A bush is wanted, 6,000 a year, to carry the M3 × 0.35 adjusting needle of an air throttle and to keep it in the housing. It sits in aluminium that yields at about 215 MPa, in a hole tapped M6 × 0.5 for 3.25 mm, then 5.5 mm wide to a flat floor 4 mm below the face, where a chamfered opening 4.5 mm across leads on to the needle's bore. The needle has a 3.9 mm shoulder behind its thread and is turned with a small screwdriver, which may force it onto its seat with 0.45 N m; the bush may not turn loose with it or stand out of the face.

Two fine threads and a seating face must be true to each other, so they are turned in one chucking, in brass, then nickel plated.

The bush is 4 mm long and ends flush. It has 2.5 mm of M6 thread and a plain 5.3 mm nose that seats on the floor. Tightened to 0.8 N m it presses with an estimated 850 N. On the ring between 5.3 and 4.5 mm, 6.2 mm², that is 138 MPa, below the aluminium's yield.

A needle forced onto its seat turns the bush in the tightening direction. At the other end its 3.9 mm shoulder stops on the nose's inner face. Thread locker on the M6 thread guards against loosening.

Four notches, 1 mm wide and deep, take a peg bit. They start 2 mm from the axis, outside an unbroken rim round the M3 thread, so the needle's screwdriver finds no grip in them.

The model, in OpenSCAD:

```openscad
// Needle guide. z runs from its outer face, which is flush with the body, to the face that seats in the body and stops the needle.

$fn = 96;
eps = 0.01;

M3_FINE = [3, 0.35, 2.65];
M6_FINE = [6, 0.5, 5.5];
HOLE_CHAMFER = 0.3;  // on the outer end of the M6 thread

GUIDE_L = 4;
GUIDE_THREAD_L = 2.5;
GUIDE_NOSE = 5.3;  // the plain nose seats on the floor of the tapped hole
GUIDE_SINK = 0.1;

// in the rim, for a 5.4 mm peg bit; the needle's screwdriver finds no grip in them
GUIDE_NOTCHES = 4;
NOTCH_W = 1;
NOTCH_DEPTH = 1;
NOTCH_ROOT = 4;

r = M6_FINE[0] / 2;
nose = GUIDE_NOSE / 2;
bore = M3_FINE[0] / 2;
edge = HOLE_CHAMFER;

// A slot along x, from its rounded end at the origin.
module slot(length, width) {
    hull()
        for (x = [width / 2, length - width / 2])
            translate([x, 0]) circle(d = width);
}

module guide() {
    difference() {
        rotate_extrude()
            polygon([
                [bore, 0],
                [r - edge, 0],
                [r, edge],
                [r, GUIDE_THREAD_L - (r - nose)],
                [nose, GUIDE_THREAD_L],
                [nose, GUIDE_L],
                [bore + GUIDE_SINK, GUIDE_L],
                [bore, GUIDE_L - GUIDE_SINK]
            ]);

        for (i = [0 : GUIDE_NOTCHES - 1])
            rotate([0, 0, i * 360 / GUIDE_NOTCHES])
                translate([NOTCH_ROOT / 2, 0, -eps])
                    linear_extrude(NOTCH_DEPTH + eps)
                        slot(r, NOTCH_W);
    }
}

guide();
```
